In an exoskeleton's unpowered ankle, the foot swings on a single flat part beside the patient's ankle. Measure from the pivot axis, with the foot level.

- Pivot: a lined bush, 12 mm outside. Lined thrust washers of 26 mm bear on both sides, 7.9 mm apart.
- Foot: a groove 20.2 mm wide, from 45 to 70 mm below the axis, with an M8 screw at 57.5 mm.
- Spring: 14 mm across, 25 mm behind the axis. It pushes down with 196 N on a face 8 mm below the axis.
- Housing walls stop the swing at 15° toe up, on an edge 10 mm ahead of the axis, and at 25° toe down, on the spring's face.
- Loads: 500 N on the foot, 77 mm to the side; 200 N at the toe, 200 mm ahead.
- Swings at every step. 400 a year.

Every step rubs this part against lined washers and a spring, so it needs hard, smooth faces more than bulk. I laser-cut it from 420 stainless, harden it to 45 HRC, and grind both faces and the 12 mm bore.

It is ground to 7.8 mm, which leaves 0.1 mm of play between the washers. A 28 mm hub gives them their full face. Below it a 20 mm stem goes into the foot's groove and ends 69.5 mm down, just short of the groove's foot, with a 9 mm hole for the screw.

The sideways load gives 500 x 0.077 = 38.5 N m. On the stem, 20 x 7.8² / 6 = 203 mm³, that is 190 MPa. The toe load adds 40 N m / 520 mm³ = 77 MPa. Hardened 420 takes several times that.

A heel reaches 37 mm back, past the spring's far side at 32 mm. The spring overhangs the heel's 7.8 mm face by 3.1 mm on each side, so its end coil bears only in front and behind; a channel in the housing keeps it in line. The same face meets the toe-down stop, and the stem's front edge the toe-up stop.

CAD program (CadQuery, mm):

```python
"""Stirrup. The origin is on the pivot axis, in one face; X runs down, Y to the rear."""

import cadquery as cq

ANKLE_BUSH_D = 12
STIRRUP_T = 7.8
STIRRUP_W = 20
STIRRUP_HUB = 28
SPRING_Y = 25
SPRING_SEAT = 8
FOOT_DROP = 70
STIRRUP_END = 0.5
STIRRUP_SCREW_Z = 12.5
CLEAR = {3: 3.4, 4: 4.5, 5: 5.5, 6: 6.6, 8: 9, 10: 11}


def make_stirrup():
    w, end, arm = STIRRUP_W / 2, FOOT_DROP - STIRRUP_END, SPRING_Y + 12
    rounded = [(end, -w, 1), (end, w, 1), (SPRING_SEAT + 13, w, 6), (SPRING_SEAT + 6, arm, 2), (SPRING_SEAT, arm, 1)]
    stirrup = (
        cq.Workplane("XY")
        .polyline([(0, -w), *[(x, y) for x, y, _ in rounded], (SPRING_SEAT, 0)])
        .close()
        .extrude(STIRRUP_T)
    )
    for x, y, r in rounded:
        corner = cq.selectors.NearestToPointSelector((x, y, STIRRUP_T / 2))
        stirrup = stirrup.edges("|Z").edges(corner).fillet(r)

    hub = cq.Workplane("XY").circle(STIRRUP_HUB / 2).extrude(STIRRUP_T)
    return (
        stirrup.union(hub)
        .faces(">Z")
        .workplane(origin=(0, 0, 0))
        .hole(ANKLE_BUSH_D)
        .faces(">Z")
        .workplane(origin=(FOOT_DROP - STIRRUP_SCREW_Z, 0, 0))
        .hole(CLEAR[8])
    )


result = make_stirrup()
```
